A thin steel dust strip, 50 mm wide, is lifted inside a moving carriage and must be laid flat again as the carriage passes. This roller does that at each end.

It turns on a fixed 4 mm pin between two arms 52 mm apart. The pin's axis is 4.2 mm above the top of the flat strip. Near there the strip comes down an 18 degree ramp under 15 N of tension. The roller should press on the curve at the ramp's foot and must not pinch the strip against the covers below. A lid sloping at 21 degrees passes 4.5 mm above the axis. Speed is up to 500 mm/s, with dust about and no oil. The strip's surface must not be scratched. We need 2,000 a year.

Turning 15 N of strip tension through 18 degrees takes only 2 × 15 × sin 9° = 4.7 N, so load is no issue. Running dry and sparing the strip are, and acetal does both on a plain pin, with no bearing.

A diameter of 7 mm puts the roller 0.7 mm above the flat strip. It touches only the curve and cannot pinch. It also clears the sloping lid by 0.7 mm. At 500 mm/s it turns at about 1,360 rpm.

The length is 51.4 mm: wider than the strip, so no roller edge marks it, with 0.3 mm left at each arm. The 4.1 mm bore runs free on the pin and leaves a wall of 1.45 mm.

It is made from ground rod, faced and drilled to the middle from each end, because a 4.1 mm drill wanders over 51 mm. The ends and bore mouths are chamfered.

The part in CadQuery (millimetres):

```python
"""Hold-down roller."""

import cadquery as cq

LEAD_IN = 0.3
ROLLER_D = 7
ROLLER_L = 51.4
ROLLER_BORE = 4.1

result = (
    cq.Workplane("XY")
    .circle(ROLLER_D / 2)
    .circle(ROLLER_BORE / 2)
    .extrude(ROLLER_L / 2, both=True)
    .faces("<Z or >Z")
    .edges()
    .chamfer(LEAD_IN)
)
```
